The bottom frame member of a small equipment cart that is towed outdoors. It borders the floor on both sides and at the back. Positions are from the ground under the rear axle, x ahead.
- Rests on two 25 mm square cross tubes with their tops at 92.5 mm, centred at x 0 and x 399.5.
- Side rails of 20 mm tube, 180 mm either side of the middle, dip to a centre height of 102.5 at x 235 and are joined to it there.
- Carries 30 kg of electronics, up to 304 mm wide, on a thin floor sheet. Allow three times that over kerbs.
- The back must guard the load but not stick out behind the tyres, at x −80.
- Small metal shop, 20 carts a year.

Two sides and a back could be three tubes with mitred corners. One tube bent to a U saves both corner welds and has no sharp corner to catch on.

It is 20 × 1.5 mm steel tube, which on the cross tubes puts its centre at 102.5 mm, level with the dipped rails. The legs are 320 mm apart between centres, so they just touch the rails at 170 mm, ready to weld.

Each leg carries 147 N over 400 mm. That makes 147 × 0.4 / 8 = 7.4 N m, or 20 MPa on a section modulus of 375 mm³, and 60 MPa over a kerb.

The bends have a 40 mm radius, twice the tube's diameter. The back reaches x −65, 15 mm short of the tyres. The front ends finish flush with the front cross tube.

The model, in CadQuery:

```python
"""Base tube. The origin is on the ground under the tow hitch, 797 mm ahead of the rear axle."""

import cadquery as cq

CART_WHEEL_R = 80
REAR_X = -797
FRONT_X = -397.5
BAR = 25
PIPE = 20
PIPE_WALL = 1.5
BASE_Z = CART_WHEEL_R + BAR / 2 + PIPE / 2
BASE_Y = 160
BASE_FRONT = FRONT_X + BAR / 2
BASE_REAR = REAR_X - 55
BEND_R = 40


def make_base_tube():
    path = (
        cq.Workplane("XY", origin=(0, 0, BASE_Z))
        .moveTo(BASE_FRONT, -BASE_Y)
        .lineTo(BASE_REAR + BEND_R, -BASE_Y)
        .tangentArcPoint((BASE_REAR, -BASE_Y + BEND_R), relative=False)
        .lineTo(BASE_REAR, BASE_Y - BEND_R)
        .tangentArcPoint((BASE_REAR + BEND_R, BASE_Y), relative=False)
        .lineTo(BASE_FRONT, BASE_Y)
        .wire()
    )
    return (
        cq.Workplane("YZ", origin=(BASE_FRONT, -BASE_Y, BASE_Z))
        .circle(PIPE / 2)
        .circle(PIPE / 2 - PIPE_WALL)
        .sweep(path)
    )


result = make_base_tube()
```
